Each arm of a 90 g quadcopter ends in a flat plate under a motor. This piece shields that end in a crash and serves as a landing foot. Datum: the motor's axis and the plate's underside, with x outward along the arm.

- Plate end: 2 mm thick, half-width 7.5 mm at x = 2, 6.8 mm at x = 6.2, coming to a rounded point at x = 9.9.
- Two motor screw heads below it, 3.8 mm across and 1.35 mm high, at x = 3.18, 3.18 mm to each side.
- Motor foot on top, reaching 6.15 mm from the axis. The spinning bell, 14.4 mm across, starts 5.2 mm above the datum.
- Other screw heads on the aircraft reach 1.6 mm below the datum and must stay off the ground.
- It must not fly off in a crash, and must come off with a screwdriver or key.
- The motor may reach about 75 °C.
- Make 20,000 a year.

A foot and a crash pad both want something soft and tough, so this is TPU. At 20,000 a year it is moulded, with one slide to form the pocket that takes the plate's end.

The sole is 2 mm deep, which keeps the 1.6 mm screw heads 0.4 mm off the ground. Above the plate a 1.5 mm lip holds the piece level and stays 1.7 mm below the spinning bell. I cut the lip back to 6.7 mm from the motor's axis, clear of the foot. Round the plate's edge the wall is about 1 mm, growing to 1.4 at the point, where hits land.

Friction alone wouldn't keep it on. The sole therefore has two 4.0 mm eyes that take the motor's outer screw heads, and it can't slide off until those screws are out. The outer edges are chamfered, 1.0 mm above and 1.3 mm below.

The model, in CadQuery:

```python
"""Bumper. z = 0 is the ground under its sole, 2 mm below the plate's underside."""

from math import cos, radians
import cadquery as cq

LOW_HEAD_D = 3.8
PLATE_Z, PLATE_T = 2.0, 2.0
PLATE_TOP = PLATE_Z + PLATE_T
ARM_W = 7.4
PAD_EDGE = [(-9, ARM_W / 2, 6), (-4.8, 7.5, 3), (2, 7.5, 6), (6.2, 6.8, 1.5)]  # along the arm from the motor, across, radius
PAD_TIP = (10.1, 0, 1.5)
MOTOR_PCD = 9
BUMPER_H, BUMPER_END = 5.5, 2.8
BUMPER_EDGE = [(BUMPER_END, 8.3, 0), (6.8, 7.8, 2)]
BUMPER_TIP = (11.5, 0, 1.6)
BUMPER_UPPER_CHAMFER, BUMPER_LOWER_CHAMFER = 1.0, 1.3
BUMPER_LIP_R, BUMPER_LOBE_R, BUMPER_EYE_D = 6.7, 2.9, LOW_HEAD_D + 0.2
CAGE_LENGTH = 30
FOOT_XY = MOTOR_PCD / 2 * cos(radians(45))
OUTER_FEET = [(FOOT_XY, side * FOOT_XY) for side in (-1, 1)]


def rounded_prism(corners, z, height):
    """A prism from z upwards through corners (x, y, radius)."""
    prism = (
        cq.Workplane("XY", origin=(0, 0, z))
        .polyline([c[:2] for c in corners])
        .close()
        .extrude(height)
    )
    for x, y, radius in corners:
        if radius:
            corner = cq.selectors.NearestToPointSelector((x, y, z + height / 2))
            prism = prism.edges(corner).fillet(radius)
    return prism


def both_edges(edge, tip):
    """The corners of one edge of an arm, its tip, and then the other edge."""
    return edge + [tip] + [(x, -y, r) for x, y, r in reversed(edge)]


def bumper_pocket():
    """The room that the arm's end takes in the bumper."""
    edge = [(-CAGE_LENGTH, PAD_EDGE[2][1], 0)] + PAD_EDGE[2:]
    return rounded_prism(both_edges(edge, PAD_TIP), PLATE_Z, PLATE_T)


bumper = rounded_prism(both_edges(BUMPER_EDGE, BUMPER_TIP), 0, BUMPER_H)
for level, size in ((">Z", BUMPER_UPPER_CHAMFER), ("<Z", BUMPER_LOWER_CHAMFER)):
    bumper = bumper.faces(level).edges("not <X").chamfer(size)

lip = cq.Workplane("XY", origin=(0, 0, PLATE_TOP)).circle(BUMPER_LIP_R).extrude(BUMPER_H)
bumper = bumper.cut(lip).cut(bumper_pocket())

# the sole hooks over the heads of two motor screws
lobes = cq.Workplane("XY").pushPoints(OUTER_FEET).circle(BUMPER_LOBE_R).extrude(PLATE_Z)
eyes = cq.Workplane("XY").pushPoints(OUTER_FEET).circle(BUMPER_EYE_D / 2).extrude(PLATE_Z)
bumper = bumper.union(lobes).cut(eyes)

result = bumper
```
